The hydraulic damper of a prosthetic knee swings through about 9 degrees on two short pins, one from each side of an aluminium frame. Measured outward from the middle, the damper's 10 mm bush lies from 5.25 to 11.25 mm, the frame's 12 mm reamed seat runs from 11.35 to 22.7 mm, and a 14 mm bore beyond it gives the only way in; an M4 threaded hole enters the seat from behind at 17.5 mm. Each pin carries half of a damper force that reverses at every step and reaches 10.1 kN at most, must resist sweat and water, and must come out again for a change of bushes. Yearly need: 3,000.

The journal runs in a lined bush, so it must be hard, smooth and rustproof. I turn it from 420 stainless, harden it through and grind it.

A stepped pin suits the two bores. The journal is 9.98 mm and the body 11.98 mm, and both pass in from outside. The load acts near 8.5 mm from the middle and the shoulder is at 11.35 mm. So 5.05 kN × 2.85 mm = 14.4 N m bends the 10 mm journal at about 148 MPa, and a 0.4 mm fillet eases the step.

The body fills the whole seat and is bonded there. A flat 4.4 mm wide at 17.5 mm takes an M4 set screw, so the pin can neither turn nor creep out. For service, an M5 thread in the outer end takes a puller. The journal's end is chamfered to enter the bush without cutting its lining.

CAD program (CadQuery, mm):

```python
"""Pivot pin."""

import math
import cadquery as cq

BLOCK_POCKET = (22.7, 25, 4.2)
PLUG_FLOOR = 22.7
PIN_PLAY = 0.02
AXLE_FLAT = 0.5
AXLE_FLAT_W = 4.4
STUB_D, STUB_END, STUB_FILLET, STUB_BODY = 10, 5.5, 0.4, 12
STUB_R, STUB_BODY_R, STUB_SHOULDER = (STUB_D - PIN_PLAY) / 2, (STUB_BODY - PIN_PLAY) / 2, BLOCK_POCKET[0] / 2
STUB_SCREW_X, PULLER_HOLE = 17.5, (5.5, 7)  # tapped and drilled depth


def make_tapped(d, pitch, thread, depth, angle=140):
    """A blind tapped hole, down from z = 0."""
    drill_r = round((d - pitch) * 20 + 0.01) / 40
    tip = drill_r / math.tan(math.radians(angle / 2))
    return (
        cq.Workplane("XZ")
        .polyline([(0, 0), (d / 2, 0), (d / 2, -thread), (drill_r, -thread), (drill_r, -depth), (0, -depth - tip)])
        .close()
        .revolve(360, (0, 0, 0), (0, 1, 0))
    )


pin = (
    cq.Workplane("XZ")
    .moveTo(0, STUB_END)
    .lineTo(STUB_R - 0.4, STUB_END)
    .lineTo(STUB_R, STUB_END + 0.5)
    .lineTo(STUB_R, STUB_SHOULDER - STUB_FILLET)
    .tangentArcPoint((STUB_R + STUB_FILLET, STUB_SHOULDER), relative=False)
    .lineTo(STUB_BODY_R - 0.3, STUB_SHOULDER)
    .lineTo(STUB_BODY_R, STUB_SHOULDER + 0.3)
    .lineTo(STUB_BODY_R, PLUG_FLOOR - 0.3)
    .lineTo(STUB_BODY_R - 0.3, PLUG_FLOOR)
    .lineTo(0, PLUG_FLOOR)
    .close()
    .revolve(360, (0, 0, 0), (0, 1, 0))
)
flat = cq.Workplane("XY", origin=(0, STUB_BODY - AXLE_FLAT, STUB_SCREW_X)).box(STUB_BODY, STUB_BODY, AXLE_FLAT_W)
pin = pin.cut(flat).cut(make_tapped(5, 0.8, *PULLER_HOLE).translate((0, 0, PLUG_FLOOR)))

result = pin
```
